Design the feed-through that takes 7 kV from a circuit board into an air duct at 5 bar. A bar has ten, so 30,000 a year.

Datum: the flat seat at the bottom of a round hole in the PVC housing.

- In front: the hole is 8.8 mm wide, and the part is fitted and tightened through it.
- Behind: a 3.8 mm hole through a 2.5 mm wall, then the board. An M3 nut soldered to the board has its thread from 2.7 to 6.1 mm behind the seat.
- A coil spring, 1.9 mm across, presses on the front end. Its other end is 11 mm in front of the seat; it is 9 mm long free and should work at about 7.25 mm.

The seat must be airtight. With temperature, the housing shifts up to 0.25 mm sideways against the board.

At 30,000 a year a small headed screw is a cheap shape that seals, clamps and conducts. C260 brass is ductile enough to cold-head; the thread is rolled, and 3 µm of nickel keeps the contact face clean.

Under an 8 mm flange, which passes the 8.8 mm hole, a collar 5.7 mm in diameter and 0.75 mm high carries a 5.5 x 1 O-ring. The collar bottoms on the seat and so limits the squeeze to 25%. Air pressure adds 0.5 x π/4 x 6.7² = 18 N and pushes the seal on, not off.

The M3 thread reaches 6 mm behind the seat and engages the nut by 3.3 mm. In the 3.8 mm hole it has 0.4 mm each side, more than the 0.25 mm shift.

A hexagon 5 mm across flats takes the socket wrench. Its end stands 3.75 mm in front of the seat, which leaves the spring 11 - 3.75 = 7.25 mm.

The model, in CadQuery:

```python
"""Contact. A sealing screw, driven through the nozzle's hole into the bus board's nut. The air presses it on its seat."""

import math

import cadquery as cq

THREAD_D, THREAD_PITCH, THREAD_L, SHANK_D, SHANK_L = 3, 0.5, 5, 2.7, 6  # M3
COLLAR_D, COLLAR_H = 5.7, 0.75  # carries a 5.5 x 1 O-ring and limits its squeeze to 25%
FLANGE_D, FLANGE_T, CONTACT_HEX, CONTACT_H = 8, 1, 5, 3.75

contact = (
    cq.Workplane("XY", origin=(0, 0, -SHANK_L))
    .circle(THREAD_D / 2)
    .extrude(THREAD_L)
    .faces("<Z")
    .chamfer(THREAD_PITCH)
    .faces(">Z")
    .workplane()
    .circle(SHANK_D / 2)
    .extrude(SHANK_L - THREAD_L)
    .faces(">Z")
    .workplane()
    .circle(COLLAR_D / 2)
    .extrude(COLLAR_H)
    .faces(">Z")
    .workplane()
    .circle(FLANGE_D / 2)
    .extrude(FLANGE_T)
)
contact = contact.union(
    cq.Workplane("XY", origin=(0, 0, COLLAR_H))
    .polygon(6, CONTACT_HEX / math.cos(math.pi / 6))
    .extrude(CONTACT_H - COLLAR_H)
)

result = contact
```
